- Where a robot joint turns, a gap of 1.0 mm is left between the still housing and the neck of the next link. This part fills it, so that splashes and crumbs don't reach the shaft seal behind.
- Datum: the housing's flat end face, which reaches from 72.6 to 117 mm across.
- The turning neck's end face lies at z 1.0, from 106.6 to 113 mm across.
- A turning rim, 105.94 mm across, passes through the middle from z 0.5 upward.
- A rubber band of 113 mm bore closes the gap from outside and turns with the neck.
- Speed up to 190°/s, either way; no load but its own rubbing. No grease, as drinks are served below.
- 3,000 a year.

The ring rubs dry on metal and paint at up to 3.3 rad/s x 56 mm = 0.19 m/s. PTFE does that without grease and doesn't mind juice or cleaner.

It is a flat washer cut from skived sheet, which needs no mould. At 0.8 mm thick it leaves 0.2 mm of play in the 1.0 mm gap, so it is never squeezed and adds no drag worth counting.

The 106.2 mm bore runs on the turning rim with 0.26 mm of play, and that keeps the ring centred. The outside is 111.6 mm, so the ring stays 0.7 mm inside the rubber band and can't drag on it, yet covers most of the neck's end face.

The model, in CadQuery:

```python
"""Large slide ring."""

import cadquery as cq

SLIDE_RING = 0.8

neck_d = 113
seat = 106

bore = seat + 0.2
outside = neck_d - 1.4
height = SLIDE_RING

ring = cq.Workplane("XY").circle(outside / 2).circle(bore / 2).extrude(height)

result = ring
```
